A floor robot drives on two of these, over smooth floors, rugs and 5 mm door strips, with the axle 32.5 mm above the floor. Each sits on an acetal hub 18 mm wide, whose diameter falls from 55 mm at the inner side face to 54.6 mm at the outer, with ten ribs 0.9 mm high and 2.4 mm wide that run 15 mm outwards from the inner face; fixed parts stand 0.8 mm inboard of the hub and 2 mm outboard. The load is 11 N in use and 84 N when someone leans on the robot, and the tyre must pull until it slips, without marking the floor. Two hundred thousand a year.

TPU grips, resists wear and can be injected straight over the hub, with no fitting or glue. Acetal doesn't bond to it, so the hub's ribs carry the torque. Their closed ends stop the tyre from moving inwards; outwards, only its shrink on the hub holds it, which needs a pull-off test.

The axle height sets 65 mm across. The tyre is 5 mm thick, of which 2 mm is tread. The crown falls 0.3 mm towards the shoulders, so the wheel turns easily on the spot.

Two rows of twenty blocks give edges that bite on carpet and door strips. The rows are staggered by half a pitch. Each gap takes 7.6° of an 18° pitch, so one row always has a block on the floor. The mould parts between the rows, and each half draws straight out of its own gaps.

The part in build123d (millimetres):

```python
"""Tyre."""

import math
from build123d import *

DRAFT = 0.6
WHEEL_D = 65
WHEEL_W = 18
HUB_D = 55
TREAD = 2
BLOCKS = 20


def tan(angle):
    return math.tan(math.radians(angle))


def polar(r, angle, centre=(0, 0)):
    return centre[0] + r * math.cos(math.radians(angle)), centre[1] + r * math.sin(math.radians(angle))


def outline(points, r=0):
    """A closed sketch through points; an entry of four numbers is an arc through the first two to the last two."""
    edges, here = [], tuple(points[0])
    for step in [*points[1:], points[0]]:
        there = tuple(step[-2:])
        if math.dist(here, there) > 1e-6:
            edges.append(Edge.make_three_point_arc(here, step[:2], there) if len(step) == 4 else Edge.make_line(here, there))
        here = there
    face = Face(Wire(edges))
    face = face if face.normal_at().Z > 0 else Face(Wire(edges).mirror(Plane.XY))
    return face.fillet_2d(r, face.vertices()) if r else face


def rect(x0, x1, y0, y1, r=0):
    return outline([(x0, y0), (x1, y0), (x1, y1), (x0, y1)], r)


def prism(sketch, z0, z1, angle=0, plane=Plane.XY):
    """The sketch, true at z0, extruded to z1; it narrows on the way by the draft angle."""
    solid = Solid.extrude(Pos(0, 0, z0) * sketch, (0, 0, z1 - z0))
    if angle:
        sides = [face for face in solid.faces() if abs(face.normal_at().Z) < 0.01]
        solid = solid.draft(sides, Plane((0, 0, z0), z_dir=(0, 0, z1 - z0)), angle)
    return plane.location * solid


def drafted(sketch, z0, z1, plane=Plane.XY):
    return prism(sketch, z0, z1, DRAFT, plane)


def pin(x, y, d, z0, z1, angle=DRAFT, plane=Plane.XY):
    """A round pin or hole, d across at z0, that narrows toward z1."""
    base, length = Plane((x, y, z0), x_dir=(1, 0, 0), z_dir=(0, 0, z1 - z0)), abs(z1 - z0)
    return plane.location * (Solid.make_cone(d / 2, d / 2 - length * tan(angle), length, base) if angle else Solid.make_cylinder(d / 2, length, base))


def turned(profile, a0=0, a1=360, at=(0, 0)):
    """A profile of (radius, z), revolved about an upright axis."""
    return Pos(*at) * Rot(0, 0, a0) * Solid.revolve(Plane.XZ.location * outline(profile), a1 - a0, Axis.Z)


def around(shape, angles):
    return [Rot(0, 0, angle) * shape for angle in angles]


def solids_of(shapes):
    return [solid for shape in shapes for item in (shape if isinstance(shape, list) else [shape]) for solid in item.solids()]


def cut(*shapes):
    add(solids_of(shapes), mode=Mode.SUBTRACT)


def hub_form():
    """The hub's outside, with the ribs that key the tyre."""
    return pin(0, 0, HUB_D, 0, WHEEL_W).fuse(*around(drafted(rect(HUB_D / 2 - 1, HUB_D / 2 + 0.9, -1.2, 1.2), 0, WHEEL_W - 3), range(0, 360, 36)))


r, mid, pitch = WHEEL_D / 2, WHEEL_W / 2, 360 / BLOCKS
gap = outline([polar(r - TREAD, -3.4), polar(r + 1, -4), polar(r + 1, 4), polar(r - TREAD, 3.4)])
with BuildPart() as tyre:
    add(turned([(20, 0), (r - 0.9, 0), (r - 0.3, 0.7), (r, mid, r - 0.3, WHEEL_W - 0.7), (r - 0.9, WHEEL_W), (20, WHEEL_W)]))
    cut(around(prism(gap, -1, mid), [pitch * (k + 0.5) for k in range(BLOCKS)]), around(prism(gap, mid, WHEEL_W + 1), [pitch * k for k in range(BLOCKS)]))
    cut(hub_form())

result = tyre.part
```
